- Guides a slide-in battery onto its plug in a rental drone, and stops it at the right depth.
- It lies on a tray 3 mm thick, which has 4.5 mm holes in the middle and 78 mm to each side along the slide.
- The battery weighs 3.95 kg and has a T-shaped slot in its floor: 18.6 mm wide for the first 2.7 mm above the tray, then 30.6 mm wide up to 6.3 mm.
- The slot is closed at the tail end. With the plug fully home, that end wall stands 85 mm behind the middle hole.
- The battery enters from the tail.
- In a 3 g upset it lifts with about 120 N.
- Grit gets in, and packs are changed several times a day.
- 600 a year.

Packs slide here several times a day with grit between, so the surface matters more than strength. I mill the guide from flat 6061 bar and hard anodise it.

It is a T that fills the battery's slot with 0.3 mm of play: a neck 18 mm wide and 3 mm high under a head 30 mm wide, 6 mm high in all. The head overhangs by 6 mm on each side, and 120 N of lift is little for lips 3 mm thick. Two rebates along a bar make the whole section.

The guide is 170 mm long, so its tail end lies 85 mm behind the middle hole. The slot's end wall meets it just as the plug is home, and no separate stop is needed.

Three M4 threads take screws from under the tray, so no screw head stands in the battery's way.

The part in FreeCAD (millimetres):

```python
"""Pack guide. Its rear end is the pack's stop."""

import FreeCAD as App
import Part
from FreeCAD import Vector

GUIDE_HEAD = 30
GUIDE_NECK = 18
GUIDE_H = 6
GUIDE_L = 170
GUIDE_SCREWS_Y = (-78, 0, 78)

neck = Part.makeBox(GUIDE_NECK, GUIDE_L, GUIDE_H / 2,
                    Vector(-GUIDE_NECK / 2, -GUIDE_L / 2, 0))
head = Part.makeBox(GUIDE_HEAD, GUIDE_L, GUIDE_H / 2,
                    Vector(-GUIDE_HEAD / 2, -GUIDE_L / 2, GUIDE_H / 2))
part = neck.fuse(head).removeSplitter()

holes = [Part.makeCylinder(2, GUIDE_H + 2, Vector(0, y, -1)) for y in GUIDE_SCREWS_Y]
part = part.cut(holes)

result = part
Part.show(result)
```
